- Carries a belt pulley between two bearings and takes its torque from a gearbox beside the module. 1,500 a year.
- Datum: middle of the pulley, on the axis; the gearbox is on the + side.
- Pulley: 22 mm bore from −41 to +37.5, keyway for a 6 x 6 x 56 mm key centred on 0. It is slid on by hand.
- Bearings: 20 mm bore, 12 mm wide, inner faces at ±41; inner rings 27 mm outside; DIN 471 retaining rings beyond them.
- Gearbox: hollow shaft, 19 mm, from +72.5 outwards, 60 mm long, with the same size of key.
- On the − side nothing may reach past −65.
- Loads: 32.5 Nm, reversing; belt pull up to 3.7 kN across the shaft.

Every neighbour is a ring at its own diameter, so the shaft is a row of steps, turned from C45 bar, with the seats and journal ground between centres.

The largest step is a 27 mm collar between +37.5 and +41. The pulley slides on from the other end and stops against it; the far bearing rests on its other side. The near bearing rests on the pulley's hub, so one collar places everything. The pulley seat is 21.98 mm, for a hand fit. The bearing seats are 20.01 mm, tight in the inner rings, each with a cone to lead the ring on.

The journal is 19 mm and ends at +134.5. Under its 3.5 mm keyway a 15.5 mm core is left, where 32.5 Nm gives 16 × 32,500 / (π × 15.5³) = 44 MPa. The belt bends the 18.5 mm core at the pulley with 1,850 × 29.5 Nmm: 88 MPa. Both suit C45. The plain end stops at −58.

CAD program (build123d, mm):

```python
"""Drive shaft."""

from build123d import *

def both(*offsets):
    return sorted(side * offset for offset in offsets for side in (-1, 1))


def grid(xs, ys):
    return [(x, y) for x in xs for y in ys]


CHAMFER = 0.5
WIDTH = 145
BELT_W = 70
PULLEY_W = BELT_W + 1
DISC_T = 1
LIP_T = 1
PULLEY_END = PULLEY_W / 2 + DISC_T + LIP_T
DRIVE_BEARING, BEARING_Y = (20, 27, 42, 12), 41  # 6004-2Z: bore, inner ring, outside, width
SHAFT_RING = (19, 1.3, 1.2, 24.2)  # DIN 471 20
RING_Y = BEARING_Y + DRIVE_BEARING[3]
HUB_BORE, HUB_D = 22, DRIVE_BEARING[1]
HUB_SEAT_D = HUB_BORE - 0.02  # g6: it slides into the keyed hub by hand, up to its collar
SHAFT_D, SHAFT_END, LEAD_IN = DRIVE_BEARING[0] + 0.01, 58, 2  # k6: tight in the inner rings
JOURNAL_D, JOURNAL_END = 19, WIDTH / 2 + 62  # on the far side
KEY_W = 6
KEY_L = 56
KEY_IN_SHAFT = 3.5
KEYWAY_W = KEY_W - 0.02  # P9, which holds the keys in the shaft
JOURNAL_KEY_Y = JOURNAL_END - 3 - KEY_L / 2


def shaft_halves():
    """Diameters and places from each end of the drive shaft to its collar; a cone leads onto every seat."""
    near = [(JOURNAL_D, -SHAFT_END), (SHAFT_D, LEAD_IN / 2 - SHAFT_END), (SHAFT_D, CHAMFER - BEARING_Y),
            (HUB_SEAT_D, CHAMFER + LEAD_IN - BEARING_Y), (HUB_SEAT_D, PULLEY_END)]
    far = [(JOURNAL_D - 2 * CHAMFER, JOURNAL_END), (JOURNAL_D, JOURNAL_END - CHAMFER), (JOURNAL_D, SHAFT_END),
           (SHAFT_D, SHAFT_END - LEAD_IN / 2), (SHAFT_D, BEARING_Y)]
    return near, far


near, far = shaft_halves()
outline = [(0, -SHAFT_END), *near, (HUB_D, PULLEY_END), (HUB_D, BEARING_Y), *reversed(far), (0, JOURNAL_END)]
with BuildPart() as shaft:
    with BuildSketch(Plane.XZ):
        Polygon(*[(d / 2, z) for d, z in outline], align=None)  # keyed shaft 19
    revolve(axis=Axis.Z)
    with BuildSketch(Plane.XZ), Locations(*grid([SHAFT_D / 2], both(RING_Y + SHAFT_RING[1] / 2))):
        Rectangle(SHAFT_D - SHAFT_RING[0], SHAFT_RING[1])
    revolve(axis=Axis.Z, mode=Mode.SUBTRACT)
    for d, at in ((HUB_SEAT_D, 0), (JOURNAL_D, JOURNAL_KEY_Y)):
        with BuildSketch(Plane.YZ.offset(d / 2)), Locations((0, at)):
            SlotOverall(KEY_L, KEYWAY_W, rotation=90)
        extrude(amount=-KEY_IN_SHAFT, mode=Mode.SUBTRACT)

result = shaft.part
```
